- Carries the electronics of a nodding 85 mm ball head. Datum: ball centre; x tilt axis, y lens axis, z up.
- Rear half, at y = 0: rebate radius 41.1, 2.6 deep; sockets 4.6 wide, 1.2 deep at (±19.5, −26), for 2 x 16 tapping screws with their heads at y = −2.8; at the top, recesses for two catches at x = ±12, 7.5 wide, to radius 41.6, y −0.9 to −2.5.
- Motor shaft: 5 mm, flats 3 apart facing ±z, x 29.9 to 35.9, 0.12 N·m. Pivot: 5 mm, x −30 to −33.6. Both enter from behind.
- Neck: 10 wide, front face y = 3; nod 20° up, 25° down, where this shell meets the neck and must stop a hand's 0.6 N·m.
- Main board: y 14 to 15.2; 2.2 mm holes (±21.5, 17.5), (±21.5, −13.5), (±16, −15.5).
- Lamp board: y 29 to 30, holes (±20.6, 0), view 33 mm wide; the light sensor's soft tube passes through the window and reaches 17 mm below the axis.
- Card socket: mouth (4.3, 13.1, 36.6); card latches 1.6 out, is pushed to 0.7. Reset: x −10.3.
- Microphone boot: 5.7 mm, y 27, z −27.
- Visor tabs: 1.3 x 5 at (±25, ±8).
- Load: 50 N on top. 60,000 a year, indoors.

The head hangs on this shell, so two forks 16 mm wide and 2.4 mm thick grow from its wall and take about 25 N each. On the motor side, two jaws about 1.9 mm thick run from fork to wall and lip. They hold 5.7 mm of the 6 mm flats with 0.06 mm of play, since looseness there shows as a nodding picture. The front end of the neck slot stops the downward nod: 0.6 N·m at 42 mm puts 14 N on its edge.

ABS, injection moulded with a 2 mm wall in a polished tool. Forks, board bosses and pins all draw along y. One slide forms what lies across: card slot and its dish, reset hole and the two catches on the lip.

A latched card ends at z = 38.2, about 1 mm below the skin of the shallow forehead scoop. A dish with its floor at z = 37.2 gives a fingertip or nail room to push it to 37.3.

Two pins locate the main board before its screws go in. A 35 mm window clears lens and lamps, and the light sensor's tube by 0.5 mm. The microphone's boot is pressed into a socket with a 1.2 mm port.

The model, in build123d:

```python
"""Front head shell."""

import math
from functools import cache
from build123d import *

THIN = 1.5  # wall at the scoop's edges and round the dish
RIB = 1.2  # at a rib's free edge
DRAFT = 0.6  # ribs, bosses and cores
WELL_D, WELL_BOSS_D = 4.4, 7  # screw wells
SEAT = 2.8  # from the seam to a screw's head
SPIGOT = 1.2  # a screw boss enters the other half by this
BOSS_D, PILOT_D, CLEAR_D = 4.4, 1.6, 2.2  # for 2 mm tapping screws
COUNTERBORE = 8  # the two 16 mm screws that close the head grip beyond this, so that a stepped pin cores their bosses down to the wall
BOSS_FLOOR = 0.8  # what stays of a wall under a cored boss, as a share of it
PIN_D, PIN_L = 2, 2  # locating pins
PLAY = 0.1  # between mouldings that stand still
CAN_H = 19
SHAFT_D, SHAFT_L, FLATS, FLATS_L = 5, 10, 3, 6
CHEEK_X = 4.6
CHEEK_T = 2.2
TILT_MOTOR_X = CHEEK_X + CHEEK_T + PLAY + CAN_H
FORK_X, FORK_T, FORK_W = TILT_MOTOR_X + SHAFT_L - FLATS_L + 0.3, 2.4, 16
JAW_T, JAW_PLAY = 2, 0.06  # two jaws run from the right fork to the shell's wall and lip, and grip 5.7 of the 6 mm of the motor's flats
HEAD_R, HEAD_WALL = 42.5, 2
LIP_R, LIP_T, LIP_L = 41, 1.3, 2.4
CATCH, CATCH_X, CATCH_W = 0.5, 12, 7
SLOT_W, SLOT_BACK, SLOT_FRONT = 11, 28.6, 20.7
HEAD_SCREWS = [(s * 19.5, -26) for s in (1, -1)]
TAB_X, TAB_Z, TAB_W, TAB_T, TAB_L = 25, 8, 5, 1.3, 3.6
WINDOW_D = 35
SCOOP_W, SCOOP_Y, SCOOP_SHIFT = 32, 9.5, (0, 3, -1.8)
CARD_X, CARD_SLOT = 4.3, (16, 2.2)
CARD_SOCKET, CARD_MOUTH_Z = (14.75, 14.5, 1.85), 36.6  # push-push, just under the slot: a card latches 1.6 out of its mouth, and is pushed to 0.7
DISH_L, DISH_R, DISH_Z = 6, 3.2, 37.2  # the dish for a fingertip at the slot's middle: half its length, its radius and its floor
RESET_X, RESET_D = -10.3, 1.8
BOARD_Y, BOARD_T = 14, 1.2  # rear face of the main board
BOARD_SCREWS = [(s * 21.5, z) for z in (17.5, -13.5) for s in (1, -1)]
BOARD_PINS, BOARD_POST_D = [(s * 16, -15.5) for s in (1, -1)], 3  # they locate the board
SMALL_BOARD_T = 1
IR_Y = 29
IR_SCREW_X = 20.6
MIC_Z, MIC_Y, MIC_BOOT_D, MIC_BOOT_H, MIC_PORT_D = -27, 27, 5.4, 2.6, 1.2


def slope(degrees):
    return math.tan(math.radians(degrees))


def contour(corners, inset=0):
    """A closed wire in XY through corners (x, y, radius), moved inward by inset."""
    face = Face(Wire.make_polygon([c[:2] for c in corners]))
    for x, y, radius in corners:
        if radius:
            face = face.fillet_2d(radius, [face.vertices().sort_by_distance((x, y, 0))[0]])
    wire = Face(face.outer_wire()).outer_wire()
    return wire.offset_2d(-inset) if inset else wire


def taper(d, start, end, draft=DRAFT):
    """A round boss or core pin, d across at start, that widens toward end by its draft."""
    way = Vector(end) - Vector(start)
    plane = Plane(start, z_dir=way)
    if not draft:
        return Solid.make_cylinder(d / 2, way.length, plane)
    return Solid.make_cone(d / 2, d / 2 + way.length * slope(draft), way.length, plane)


def blade(u, v, start, end, draft=DRAFT, radius=0):
    """A rib or core blade along one main axis, u by v at start (in the order x, y, z), that widens toward end by its draft."""
    way = Vector(end) - Vector(start)
    x_dir = (0, 1, 0) if abs(way.X) > 1e-6 else (1, 0, 0)
    sections = []
    for at, more in ((start, 0), (end, way.length * slope(draft))):
        corners = [(sx * (u / 2 + more), sy * (v / 2 + more), radius and radius + more) for sx, sy in ((1, 1), (-1, 1), (-1, -1), (1, -1))]
        sections.append(Plane(at, x_dir=x_dir, z_dir=way) * contour(corners))
    return Solid.make_loft(sections, True)


def turned(profile, plane):
    """A body of revolution from (radius, height) points, about the plane's z."""
    return plane * Solid.revolve(Face(Wire.make_polygon([(r, 0, h) for r, h in profile])), 360, Axis.Z)


def beyond(side, axis=(0, 1, 0), at=(0, 0, 0), size=400):
    """All that lies on one side of a plane."""
    return Plane(at, z_dir=Vector(axis) * side) * Solid.make_box(size, size, size / 2, Plane((-size / 2, -size / 2, 0)))


def pilot(d, mouth, floor):
    """The hole for a tapping screw or a pin: d across where that grips, with its draft."""
    return taper(d + 0.08, mouth, floor, -DRAFT)


def screw_boss(x, z, side, depth):
    """What stands round a screw that enters from behind: the well's wall in a rear half, the boss in a front half."""
    return taper(BOSS_D if side > 0 else WELL_BOSS_D, (x, 0, z), (x, side * depth, z))


def screw_spigot(x, z):
    return turned([(0, SPIGOT), (BOSS_D / 2 - 0.3, SPIGOT), (BOSS_D / 2, SPIGOT - 0.3), (BOSS_D / 2, 0), (0, 0)], Plane((x, 0, z), z_dir=(0, -1, 0)))


def screw_bore(x, z, side, depth, free=0):
    """The pilot hole of a front half, to that depth, behind a counterbore as deep as free; the well, clearance hole and spigot seat of a rear half."""
    if side > 0:
        r, start = PILOT_D / 2 + 0.04, free or 0.4 - SPIGOT
        mouth = [(CLEAR_D / 2 + (free + SPIGOT) * slope(DRAFT), -SPIGOT)] if free else []
        return turned([(0, -SPIGOT), *mouth, (CLEAR_D / 2, start - 0.4), (r, start), (r - (depth - start) * slope(DRAFT), depth), (0, depth)], Plane((x, 0, z), z_dir=(0, 1, 0)))
    seat, well = BOSS_D / 2 + PLAY, WELL_D / 2 - 0.1
    return turned([(0, 0), (seat + 0.3, 0), (seat, 0.3), (seat, SPIGOT), (CLEAR_D / 2, SPIGOT), (CLEAR_D / 2, SEAT), (well, SEAT),
                   (well + depth * slope(DRAFT), depth), (0, depth)], Plane((x, 0, z), z_dir=(0, -1, 0)))


def pin(at, way, d=PIN_D, length=PIN_L):
    """A locating pin with its lead-in."""
    return turned([(0, 0), (d / 2, 0), (d / 2, length - 0.3), (d / 2 - 0.3, length), (0, length)], Plane(at, z_dir=way))


def skin_at(body, start, way):
    """Where a line from start meets a body, and the normal there."""
    return min(body.find_intersection_points(Axis(start, way)), key=lambda hit: (hit[0] - Vector(start)).length)


def cored(body, x, z, wall):
    """How far a boss of a front half is cored, so that it leaves no lump behind the skin."""
    at, normal = skin_at(body, (x, 50, z), (0, -1, 0))
    return at.Y - (BOSS_FLOOR * wall + PILOT_D / 2 * math.hypot(normal.X, normal.Z)) / normal.Y


def ball(radius, side=0, centre=(0, 0, 0)):
    """A sphere about the lens axis, or its rear (side -1) or front (1) half."""
    return Solid.make_sphere(radius, Plane(centre, x_dir=(0, 0, -1), z_dir=(0, side or 1, 0)), 0 if side else -90, 90)


def neck_slot(side):
    z = -HEAD_R + 2
    return blade(SLOT_W - 0.2, 26, (0, SLOT_FRONT if side > 0 else -SLOT_BACK, z), (0, -side * 4, z), 0.5)


def catches(more=0):
    """The two beads on the lip at the top of the head."""
    r = LIP_R
    bead = turned([(r - 0.3, 1 - more), (r + more, 1 - more), (r + CATCH + more, 1.35), (r + more, LIP_L + more), (r - 0.3, LIP_L + more)], Plane((0, 0, 0), z_dir=(0, -1, 0)))
    return [bead & Solid.make_box(CATCH_W + 4 * more, 10, 20, Plane((s * CATCH_X - CATCH_W / 2 - 2 * more, -5, 30))) for s in (1, -1)]


def forehead_cores():
    """Card slot (for a microSD card, 15 x 11 x 1) and reset hole."""
    y = BOARD_Y - CARD_SOCKET[2] / 2
    return [blade(*CARD_SLOT, (CARD_X, y, 34), (CARD_X, y, HEAD_R + 4), radius=0.5), taper(RESET_D, (RESET_X, y, 34), (RESET_X, y, HEAD_R + 4))]


def card_dish():
    """The dish in which a fingertip pushes the card home."""
    with BuildPart() as dish:
        with BuildSketch(Plane((CARD_X, BOARD_Y - CARD_SOCKET[2] / 2, DISH_Z + DISH_R))):
            Ellipse(DISH_L, DISH_R)
            split(bisect_by=Plane.XZ)
        revolve(axis=Axis((0, BOARD_Y - CARD_SOCKET[2] / 2, DISH_Z + DISH_R), (1, 0, 0)))
    return dish.part


def under_dish():
    """The wall follows the dish inward."""
    y = SCOOP_Y - THIN / 2
    return blade(2 * DISH_L + THIN, 4, (CARD_X - THIN / 2, y, CARD_MOUTH_Z + 1.9), (CARD_X - THIN / 2, y + 12, CARD_MOUTH_Z + 1.9)) & beyond(1, (0, 1, 1), (0, y + 2, CARD_MOUTH_Z + PLAY))


def card_socket_way():
    """The card socket comes straight in under the slot."""
    z = CARD_MOUTH_Z + PLAY - 2
    return blade(CARD_SOCKET[0] + 6 * PLAY, 4, (CARD_X, BOARD_Y, z), (CARD_X, 0, z))


def scoop_prism(more=0):
    return blade(SCOOP_W + 2 * more, 30, (0, SCOOP_Y - more, 35), (0, HEAD_R, 35), -1 if more else 1, radius=2)


def visor_tab(s, more=0):
    y = math.sqrt(HEAD_R ** 2 - TAB_X ** 2 - TAB_Z ** 2)
    return [blade(TAB_T + 2 * more, TAB_W + 2 * more, (s * TAB_X, y - TAB_L - 5 * more, z), (s * TAB_X, y + 5, z)) for z in (TAB_Z, -TAB_Z)]


@cache
def make_front_head_shell():
    inner, far = HEAD_R - HEAD_WALL, HEAD_R
    fork, jaw = FORK_X + FORK_T / 2, (FLATS + JAW_T) / 2 - PLAY
    with BuildPart() as room:
        add(ball(inner, 1))
        add(taper(2 * (LIP_R - LIP_T), (0, 0, 0), (0, far, 0), -2), mode=Mode.INTERSECT)  # root of the lip
        add(scoop_prism(THIN) - ball(inner + 0.3, 0, SCOOP_SHIFT), mode=Mode.SUBTRACT)  # wall under the scoop
        ribs = [screw_boss(x, z, 1, far) for x, z in HEAD_SCREWS]
        ribs += [taper(BOSS_D, (x, BOARD_Y + BOARD_T, z), (x, far, z)) for x, z in BOARD_SCREWS]
        ribs += [taper(BOARD_POST_D, (x, BOARD_Y + BOARD_T, z), (x, far, z)) for x, z in BOARD_PINS]
        ribs.append(under_dish())
        ribs.append(taper(MIC_BOOT_D + 2 * RIB, (0, MIC_Y - MIC_BOOT_H, MIC_Z), (0, far, MIC_Z)))
        for s in (1, -1):
            x = s * fork
            ribs.append(taper(BOSS_D, (s * IR_SCREW_X, IR_Y + SMALL_BOARD_T, 0), (s * IR_SCREW_X, far, 0)))
            ribs.append(blade(FORK_T, FORK_W, (x, 0, 0), (x, far, 0), 0.5))
            ribs.append(blade(12, JAW_T, (fork + 6, 0, s * jaw), (fork + 6, far, s * jaw), 0.5))
        ribs.append(blade(12, RIB, (-fork - 6, SHAFT_D / 2 + 1, 0), (-fork - 6, far, 0), 0.5))
        add(ribs, mode=Mode.SUBTRACT)
    with BuildPart() as shell:
        add(ball(HEAD_R, 1))
        add(scoop_prism() - ball(HEAD_R, 0, SCOOP_SHIFT), mode=Mode.SUBTRACT)
        add(room.part, mode=Mode.SUBTRACT)
        add(turned([(LIP_R - LIP_T, 0), (LIP_R, 0), (LIP_R - 0.05, LIP_L - 0.3), (LIP_R - 0.3, LIP_L), (LIP_R - LIP_T + 0.04, LIP_L)], Plane((0, 0, 0), z_dir=(0, -1, 0))))
        add(catches())
        add([screw_spigot(x, z) for x, z in HEAD_SCREWS])
        add([pin((x, BOARD_Y + BOARD_T, z), (0, -1, 0)) for x, z in BOARD_PINS])
        tie = LIP_R - LIP_T / 2 - fork  # the lip ties the tips of the jaws together
        add([blade(tie, JAW_T, (fork + tie / 2, 0, s * jaw), (fork + tie / 2, 0.1 - LIP_L, s * jaw), -0.5) for s in (1, -1)])
        for s in (1, -1):  # forks: the right one grips the motor's flats, the left one runs on the pivot
            add(blade(FORK_T, FORK_W, (s * fork, 0, 0), (s * fork, -SHAFT_D / 2, 0), -0.5))
            w = (FLATS + JAW_PLAY if s > 0 else SHAFT_D + 0.2) / 2
            with BuildSketch(Plane.YZ.offset(s * (FORK_X - 1))):
                Polygon((-SHAFT_D / 2, w + 0.4), (0.5 - SHAFT_D / 2, w), (SHAFT_D / 2 + 0.05, w), (SHAFT_D / 2 + 0.05, -w), (0.5 - SHAFT_D / 2, -w), (-SHAFT_D / 2, -w - 0.4), align=None)
            extrude(amount=s * (FLATS_L + 1.5), mode=Mode.SUBTRACT)
        add([neck_slot(1), taper(WINDOW_D, (0, 33, 0), (0, far + 1, 0), 1), *forehead_cores()], mode=Mode.SUBTRACT)
        add([card_dish(), card_socket_way()], mode=Mode.SUBTRACT)
        add(visor_tab(1, 2 * PLAY) + visor_tab(-1, 2 * PLAY), mode=Mode.SUBTRACT)
        holes = [screw_bore(x, z, 1, cored(ball(HEAD_R), x, z, HEAD_WALL), COUNTERBORE) for x, z in HEAD_SCREWS]
        holes += [pilot(PILOT_D, (x, BOARD_Y + BOARD_T, z), (x, cored(ball(HEAD_R), x, z, HEAD_WALL), z)) for x, z in BOARD_SCREWS]
        holes += [pilot(PILOT_D, (s * IR_SCREW_X, IR_Y + SMALL_BOARD_T, 0), (s * IR_SCREW_X, IR_Y + SMALL_BOARD_T + 4.8, 0)) for s in (1, -1)]
        r = MIC_BOOT_D / 2
        holes.append(turned([(0, -MIC_BOOT_H), (r + 0.3, -MIC_BOOT_H), (r, 0.4 - MIC_BOOT_H), (r, 0), (r - 1, 0), (r - 1.1, 1.6), (MIC_PORT_D / 2, 3), (MIC_PORT_D / 2, 9), (0, 9)],
                            Plane((0, MIC_Y, MIC_Z), z_dir=(0, 1, 0))))
        add(holes, mode=Mode.SUBTRACT)
    return shell.part


result = make_front_head_shell()
```
